This part carries the liquid through a 1 inch chemical shut-off valve and forms the seat for its diaphragm. Heights are from the plane under the diaphragm's rim.

- Acids, alkalis and ultrapure water, 5 to 90 °C, 6 bar cold. No metal.
- Two coaxial ends for flared tube: bore 22.2 mm, nose 28 mm diameter and 22 long, thread 1 7/16-12 UN behind it. Tube nuts are 45.6 mm across and must turn above the panel.
- Panel: four M6 screws from below, 60 mm apart along the line, 30 across.
- Diaphragm: rim 55 mm, free over 44, dished 5.5 downwards, pressed down with 1,050 N.
- Actuator: eight 4 mm keys on a 27.1 mm radius, the first 22.5° from the line, from 3.2 up; an O-ring for a 59 mm bore at 16.5; a flange at 20 that must not touch.
- Union nut M68 × 2, threaded from 9 up, pulling 2,000 N.
- 6,000 a year. Our moulders keep general fluoropolymer walls to about 4 mm.

The liquids and the ban on metal lead to PFA. Bore and tube thread are both given and leave about 7 mm of wall, over the moulders' 4 mm, so I turn and mill the part from a pressed block.

Between two bowls of 21 mm radius stands a weir 7 mm wide. Its 1.5 mm edge radii leave a 4 mm crest, so 1,050 N on 4 × 44 mm gives 6 MPa. The bowls have 4 mm blends that a ball-nosed cutter can reach.

A shallow round groove under the diaphragm's rim leaves two narrow lands, which raises the sealing pressure. The neck ends at 19 mm, 1 mm short of the actuator's flange, so the union nut loads the rim. Between the 59 mm bore and the M68 thread root there is about 635 mm², and 2,000 N gives 3 MPa.

The line lies 25 mm above the foot, so the tube nuts clear the panel by 2.2 mm.

CAD program (CadQuery, mm):

```python
"""Body; z = 0 is the foot's underside, and the plane under the diaphragm's rim lies at z = 40."""

import math

import cadquery as cq

PLAY = 0.1  # a side: the play of slip fits
AXIS_Z, NOSE_X = 25, 82.5
TUBE_BORE = 22.2
NOSE_D = 28
NOSE_BEVEL = 2.4
NOSE_R = 3
SPIGOT_D = 33.5
FLARE_PITCH = 25.4 / 12
FLARE_FROM = 41
FLARE_TO = 60.5
FLARE_CREST_D, FLARE_DEPTH, FLARE_ROOT_W, FLARE_TURNS = 36.4, 1.3, 0.35, 10  # class 2A
FOOT_L, FOOT_W, FOOT_R, FOOT_EDGE = 72, 44, 5, 2
MOUNT_X, MOUNT_Y, MOUNT_D, MOUNT_PITCH, MOUNT_THREAD, MOUNT_HOLE = 60, 30, 6, 1, 12, 15  # M6
NECK_D, NECK_BLEND, FLATS_W, FLATS_Z, FLATS_TOP = 63, 3, 51, 24.5, 35.5
BRACE_W, BRACE_Z, BRACE_R, BRACE_COVE, BRACE_EDGE = 11, 9, 3.5, 2, 1
UNION_D = 68
COVE_Z = 45
NECK_TOP = 59
SEAT_Z, RIM_D = 40, 55
MOAT_R, MOAT_D, MOAT_DEPTH = 24.5, 3, 0.5  # a round groove that leaves two sealing lands 1 wide
DISH_R, DISH_H, DISH_BLEND = 22, 5.5, 20
CREST_W, CREST_EDGE, BOWL_R, BOWL_BLEND, BORE_TIP = 7, 1.5, 21, 4, 4.5
SOCKET_D, SOCKET_Z, SOCKET_LEAD = 59, 53, 1.2
KEYWAY_D = 4.4
KEY_R = 27.1
WEB_T = 0.7
CUSHION_T = 3
RIM_SQUEEZE = 0.5
FINGERS = 8
TAKE_UP = 1  # under the flange, so that the union nut loads the diaphragm's rim and can be retightened
CLAMP_H = WEB_T + CUSHION_T - RIM_SQUEEZE
KEYWAY_Z = SEAT_Z + CLAMP_H - TAKE_UP
ON_BASE = (True, True, False)


def lean(height, angle):
    return height * math.tan(math.radians(angle))


def dished(reach, level):
    """The room between the weir's dished crest and a level over it."""
    radius = (DISH_R**2 + DISH_H**2) / (2 * DISH_H) - DISH_BLEND
    angle = 2 * math.atan(DISH_H / DISH_R)
    turn = (radius * math.sin(angle), -DISH_H + radius * (1 - math.cos(angle)))
    return (
        cq.Workplane("XZ")
        .moveTo(0, -DISH_H)
        .radiusArc(turn, -radius)
        .radiusArc((DISH_R, 0), DISH_BLEND)
        .lineTo(reach, 0)
        .lineTo(reach, level)
        .lineTo(0, level)
        .close()
        .revolve()
    )


def tapped_hole(d, pitch, threaded, drilled):
    core = (d - pitch) / 2
    return (
        cq.Workplane("XZ")
        .polyline([(0, 0), (d / 2, 0), (d / 2, threaded), (core, threaded), (core, drilled), (0, drilled + lean(core, 31))])
        .close()
        .revolve()
    )


def flank_relief():
    """Flattens one side of the neck, and leaves a brace for the weir under the flat."""
    tee = (
        cq.Workplane("XZ")
        .polyline([
            (-FOOT_L / 2, FLATS_TOP), (-FOOT_L / 2, FLATS_Z), (-BRACE_W / 2, FLATS_Z), (-BRACE_W / 2, BRACE_Z),
            (BRACE_W / 2, BRACE_Z), (BRACE_W / 2, FLATS_Z), (FOOT_L / 2, FLATS_Z), (FOOT_L / 2, FLATS_TOP),
        ])
        .close()
        .extrude(FLATS_W / 2)
        .edges("|Y")
        .edges(cq.selectors.BoxSelector((-BRACE_W, -FLATS_W, 0), (BRACE_W, FLATS_W, AXIS_Z)))
        .fillet(BRACE_R)
    )
    relief = (
        cq.Workplane("XY")
        .box(FOOT_L, FOOT_W, FLATS_TOP, centered=ON_BASE)
        .translate((0, -FOOT_W, 0))
        .cut(tee)
    )
    for y, radius in ((-FOOT_W / 2, BRACE_COVE), (-FLATS_W / 2, BRACE_EDGE)):
        rim = cq.selectors.BoxSelector((-NECK_D / 2, y - PLAY, 1), (NECK_D / 2, y + PLAY, AXIS_Z))
        relief = relief.edges(rim).fillet(radius)
    return relief


def flare_groove():
    """One turn of the flare thread's 60 degree groove."""
    root, deep = FLARE_CREST_D / 2 - FLARE_DEPTH, FLARE_DEPTH + PLAY
    tip, mouth = FLARE_ROOT_W / 2, FLARE_ROOT_W / 2 + lean(deep, 30)
    return (
        cq.Workplane("XZ")
        .polyline([(root, -tip), (root + deep, -mouth), (root + deep, mouth), (root, tip)])
        .close()
        .sweep(cq.Wire.makeHelix(FLARE_PITCH, FLARE_PITCH, root), isFrenet=True)
    )


def flare_end():
    """A threaded spigot and its nose, along +X."""
    spigot, flare, nose = SPIGOT_D / 2, FLARE_CREST_D / 2, NOSE_D / 2
    turn = flare_groove().rotate((0, 0, 0), (0, 0, 1), 90)
    end = (
        cq.Workplane("XZ")
        .polyline([
            (0, FOOT_L / 2), (spigot, FOOT_L / 2), (spigot, FLARE_FROM), (flare, FLARE_FROM + 1.5), (flare, FLARE_TO - 1.5),
            (spigot, FLARE_TO), (nose, FLARE_TO), (nose, NOSE_X - NOSE_BEVEL), (nose - NOSE_BEVEL, NOSE_X), (0, NOSE_X),
        ])
        .close()
        .revolve()
        .edges(cq.selectors.NearestToPointSelector((0, 0, NOSE_X - NOSE_BEVEL)))
        .fillet(NOSE_R)
    )
    for k in range(FLARE_TURNS):
        end = end.cut(turn.translate((0, 0, FLARE_FROM + (k - 0.5) * FLARE_PITCH)))
    # Swaps Z and X, to lay the spigot down
    return end.rotate((0, 0, 0), (1, 0, 1), 180)


def valve_chamber():
    """The room over the sealing lands and the dished weir, with a round bowl each side; z = 0 is the lands."""
    blend_x = CREST_W / 2 + BOWL_BLEND
    blend_z = math.sqrt((BOWL_R - BOWL_BLEND) ** 2 - blend_x**2)
    reach = BOWL_R / (BOWL_R - BOWL_BLEND)
    chamber = (
        cq.Workplane("XZ")
        .moveTo(CREST_W / 2, 0)
        .lineTo(BOWL_R, 0)
        .radiusArc((blend_x * reach, blend_z * reach), -BOWL_R)
        .radiusArc((CREST_W / 2, blend_z), -BOWL_BLEND)
        .close()
        .revolve(360, (0, 0, 0), (1, 0, 0))
        .mirror("YZ", union=True)
        .union(dished(RIM_D / 2 + PLAY, 2 * BOWL_R))
    )

    def on_bowl_rim(edge):
        centre = edge.Center()
        return (
            centre.z > -DISH_H
            and abs(centre.x) > CREST_W / 2 - PLAY
            and math.hypot(centre.x, centre.y) < BOWL_R
        )

    moat = cq.Workplane("XZ").moveTo(MOAT_R, MOAT_D / 2 - MOAT_DEPTH).circle(MOAT_D / 2).revolve()
    return chamber.edges().filter(on_bowl_rim).fillet(CREST_EDGE).union(moat)


spigot, neck, union, socket, bore = SPIGOT_D / 2, NECK_D / 2, UNION_D / 2, SOCKET_D / 2, TUBE_BORE / 2
passage = (
    cq.Workplane("XZ")
    .polyline([(BORE_TIP, 0), (BORE_TIP + lean(bore, 31), bore), (NOSE_X, bore), (NOSE_X, 0)])
    .close()
    .revolve(360, (0, 0, 0), (1, 0, 0))
    .mirror("YZ", union=True)
    .translate((0, 0, AXIS_Z))
)

# Neck, blended into the spigots
barrel = (
    cq.Workplane("XY")
    .cylinder(FOOT_L, spigot)
    .rotate((0, 0, 0), (0, 1, 0), 90)
    .translate((0, 0, AXIS_Z))
)
body = (
    cq.Workplane("XY")
    .cylinder(COVE_Z, neck, centered=ON_BASE)
    .rotate((0, 0, 0), (0, 0, 1), 90)
    .union(barrel)
    .edges("%BSPLINE")
    .fillet(NECK_BLEND)
)
relief = flank_relief()
body = body.cut(relief).cut(relief.rotate((0, 0, 0), (0, 0, 1), 180))

# Threaded collar for the union nut
cove_x = neck + NECK_BLEND
collar = (
    cq.Workplane("XZ")
    .moveTo(0, COVE_Z)
    .lineTo(neck, COVE_Z)
    .threePointArc(
        (cove_x - NECK_BLEND * math.sqrt(0.5), COVE_Z + NECK_BLEND * math.sqrt(0.5)),
        (union, COVE_Z + math.sqrt(NECK_BLEND**2 - (cove_x - union) ** 2)),
    )
    .lineTo(union, NECK_TOP - 1.3)
    .lineTo(union - 1.3, NECK_TOP)
    .lineTo(0, NECK_TOP)
    .close()
    .revolve()
)
foot = (
    cq.Workplane("XY")
    .box(FOOT_L, FOOT_W, AXIS_Z, centered=ON_BASE)
    .edges("|Z")
    .fillet(FOOT_R)
    .faces(">Z")
    .edges()
    .fillet(FOOT_EDGE)
)
end = flare_end().translate((0, 0, AXIS_Z))
body = (
    body.union(collar)
    .union(foot)
    .union(end)
    .union(end.rotate((0, 0, 0), (0, 0, 1), 180))
    .cut(passage)
)

# Chamber, the O-ring's bore with the keyways below it, and mounting holes
o_ring_bore = (
    cq.Workplane("XZ")
    .polyline([
        (0, SOCKET_Z), (socket, SOCKET_Z), (socket, NECK_TOP - SOCKET_LEAD), (socket + SOCKET_LEAD / 2, NECK_TOP), (0, NECK_TOP),
    ])
    .close()
    .revolve()
)
keyways = (
    cq.Workplane("XY", origin=(0, 0, KEYWAY_Z))
    .polarArray(KEY_R, 180 / FINGERS, 360, FINGERS)
    .circle(KEYWAY_D / 2)
    .extrude(SOCKET_Z - KEYWAY_Z)
)
mount = tapped_hole(MOUNT_D, MOUNT_PITCH, MOUNT_THREAD, MOUNT_HOLE).val()
mounts = cq.Workplane("XY").rarray(MOUNT_X, MOUNT_Y, 2, 2).eachpoint(lambda place: mount.moved(place))
body = (
    body.cut(valve_chamber().translate((0, 0, SEAT_Z)))
    .cut(o_ring_bore)
    .cut(keyways)
    .cut(mounts)
)

result = body
```
